Four of these arms per gripper carry the combs that reach under a bag, two to each jaw: 4,000 a year.

Datum is the jaw shaft's axis with the jaw shut; x toward the bag, z up.

The arm is fixed to a 25 mm shaft by a keyless clamping bush of 50 mm outside diameter, which needs an H7 seat. Two square bars, 20 × 20 mm, run parallel to the shaft and carry the comb. Their back faces lie at x = −45, their centres at z = −111 and −205. They arrive drilled for M6 screws that come from the bag's side.

Along the shaft there is 27 mm between a bearing foot and the nearest tine. Stay within 250 mm of the axis, or the arm hits the conveyor rollers when it swings.

Torque per arm is up to 140 N·m, reversing with every bag. Cement dust, knocks from bags, and hosing.

A flat arm between a round seat and two bars can be cut from plate. I use 20 mm S355: it takes knocks, leaves 7 mm of the gap free, and is thick enough for M6 threads in its edge. It is laser cut, bored for the H7 seat, drilled in a jig, tumbled and powder coated, with the seat and the threads plugged against the powder.

The head has a 39 mm radius, which leaves a 14 mm ring round the seat against the bush's spreading force.

The front edge runs straight at x = −45, so both bars sit directly on it. Each takes one M6 screw into a thread 12 mm deep, and no bracket is needed.

At the upper bar the arm is 28 mm wide. Even with the full 140 N·m there, 28 × 20 mm less the screw hole gives a modulus of about 2,000 mm³ and 70 MPa. Below that it narrows toward the lower bar. The tip swings at 227 mm, clear of the rollers.

The model, in FreeCAD:

```python
"""Swing arm, lying flat: y here is the brief's z, and z here runs through the thickness, along the shaft."""

import math
import FreeCAD as App
import Part
from FreeCAD import Vector

LEAD_IN = 1
PITCH = {6: 1}


def outline(arcs):
    """The face inside a taut line that runs anticlockwise round arcs (x, y, radius)."""
    arcs = [(Vector(x, y, 0), r) for x, y, r in arcs]
    normals = [math.atan2((b - a).y, (b - a).x) - math.acos((r - s) / (b - a).Length)
               for (a, r), (b, s) in zip(arcs, arcs[1:] + arcs[:1])]

    def on(arc, t):
        return arc[0] + Vector(math.cos(t), math.sin(t), 0) * arc[1]

    edges = []
    for k, arc in enumerate(arcs):
        start, end = normals[k - 1], normals[k]
        sweep = (end - start) % math.tau if arc[1] > 0 else -((start - end) % math.tau)
        edges += [Part.Arc(on(arc, start), on(arc, start + sweep / 2), on(arc, end)).toShape(),
                  Part.LineSegment(on(arc, end), on(arcs[(k + 1) % len(arcs)], end)).toShape()]
    return Part.Face(Part.Wire(edges))


def tapped(at, out, d, depth):
    """The cutting solids of a tapped hole: thread, drill and drill point."""
    over = 1
    drill = d - PITCH[d]
    drilled = depth + 3 * PITCH[d]
    into = out * -1
    return [Part.makeCylinder(d / 2, depth + over, at + out * over, into),
            Part.makeCylinder(drill / 2, drilled, at, into),
            Part.makeCone(drill / 2, 0, 0.18 * drill, at + into * drilled, into)]


SWING_T = 20
LOCK_D = 50
BAR = 20
BAR_X = -35
BAR_Z = (-111, -205)
BAR_BACK = BAR_X - BAR / 2

arm = outline([(0, 0, 39), (-44, -52, 30), (-50, -112, 23),
               (BAR_BACK - 8, -212, 8), (BAR_BACK + 22, -66, -22)]).extrude(Vector(0, 0, SWING_T))

# locking bush seat
arm = arm.cut(Part.makeCylinder(LOCK_D / 2, SWING_T + 2, Vector(0, 0, -1)))
arm = arm.cut(Part.makeCone(LOCK_D / 2, LOCK_D / 2 + LEAD_IN, LEAD_IN, Vector(0, 0, SWING_T - LEAD_IN)))

# bar screws
for z in BAR_Z:
    for tool in tapped(Vector(BAR_BACK, z, SWING_T / 2), Vector(1, 0, 0), 6, 12):
        arm = arm.cut(tool)

result = arm.removeSplitter()
Part.show(result)
```
